The upper half of a tube clamp is yours: it holds a drone's motor pod on its arm.

Take the tube's axis as z = 0 and the rotor's axis as x = 0, with the arm toward -x. The tube is carbon, 40 mm outside. The pod's saddle holds it from below, from x = -97 to a bulkhead that stands at x = -49.3 under the tube and leans 1° away from the arm as it rises, and its flat ears end at z = -0.5. They have M3 threads at x = -85 and -76, y = ±25.2, for screws tightened to 0.5 N m.

Someone may push on a blade tip with 40 N, 379 mm from the rotor's axis, and the pod must not turn on the tube. Propeller blades sweep past at z = 50, so stay below 45. The clamp sits in rain and pesticide spray. Yearly need: 12,000.

The push on the blade turns the pod with 40 N x 0.379 m = 15 N m. Each M3 at 0.5 N m gives about 825 N, so each side is drawn down with 1,650 N. Wrapped round the tube with a friction of 0.12, that holds 2π x 1,650 x 0.12 x 0.020 = 25 N m.

To turn pull into grip, the cap must not bottom on the saddle. Its ears start at z = 0.5, which leaves a 1 mm gap. The shell is 2.8 mm thick and the ears 5.5 mm; where they meet, I estimate 110 MPa against a yield of 160 for die-cast A380.

Die casting gives the smooth half-sleeve, 47.5 mm long, in one pull with the gate at an ear. It ends 0.6 mm short of the bulkhead at the ears and 1.5 mm short at its crown, as both faces are drafted. Only the four 3.4 mm screw holes are drilled. It is tumbled and painted against the spray.

The model, in CadQuery:

```python
"""Clamp cap."""

import cadquery as cq

SIDES = (1, -1)
DIE_DRAFT = 3
M3_CLEAR = 3.4
TUBE_D = 40
CLAMP_START, CLAMP_D, CLAMP_GAP = -97, 45.6, 0.5
CLAMP_EAR_X = -92
CLAMP_EAR_Y = 30
CLAMP_EAR_TOP = 6
CLAMP_SCREWS = [(x, s * 25.2) for x in (-85, -76) for s in SIDES]
BULKHEAD_X = -49.3


def tube_room(d=TUBE_D):
    """The tube's seat, as far as the bulkhead."""
    start = CLAMP_START - 1
    return cq.Workplane("YZ", origin=(start, 0, 0)).circle(d / 2).extrude(BULKHEAD_X - start)


def clamp_shell(side, end):
    """The upper (1) or lower (-1) half of the smooth sleeve round the tube."""
    half = (
        cq.Workplane("XY", origin=((CLAMP_START + end) / 2, 0, side * CLAMP_GAP))
        .rect(end - CLAMP_START, 2 * CLAMP_D)
        .extrude(side * CLAMP_D, taper=DIE_DRAFT / 2)
    )
    return (
        cq.Workplane("YZ", origin=(CLAMP_START, 0, 0))
        .circle(CLAMP_D / 2)
        .extrude(end - CLAMP_START)
        .intersect(half)
    )


CLAMP_END = BULKHEAD_X - 0.2


def make_clamp_cap():
    """Four M3 screws at 0.5 N m draw it across the gap with 1650 N a side. The shell then bears 110 MPa at the ears, two thirds of its yield,
    and friction alone holds the pod against 25 N m."""
    ear_end = CLAMP_END - 0.5
    outline = cq.Sketch().rect(ear_end - CLAMP_EAR_X, 2 * CLAMP_EAR_Y).vertices().fillet(3).reset()
    ears = (
        cq.Workplane("XY", origin=((CLAMP_EAR_X + ear_end) / 2, 0, CLAMP_GAP))
        .placeSketch(outline)
        .extrude(CLAMP_EAR_TOP - CLAMP_GAP, taper=DIE_DRAFT)
    )
    screws = cq.Workplane("XY").pushPoints(CLAMP_SCREWS).circle(M3_CLEAR / 2).extrude(CLAMP_EAR_TOP + 1)
    return clamp_shell(1, CLAMP_END).union(ears).cut(tube_room()).cut(screws)


result = make_clamp_cap()
```
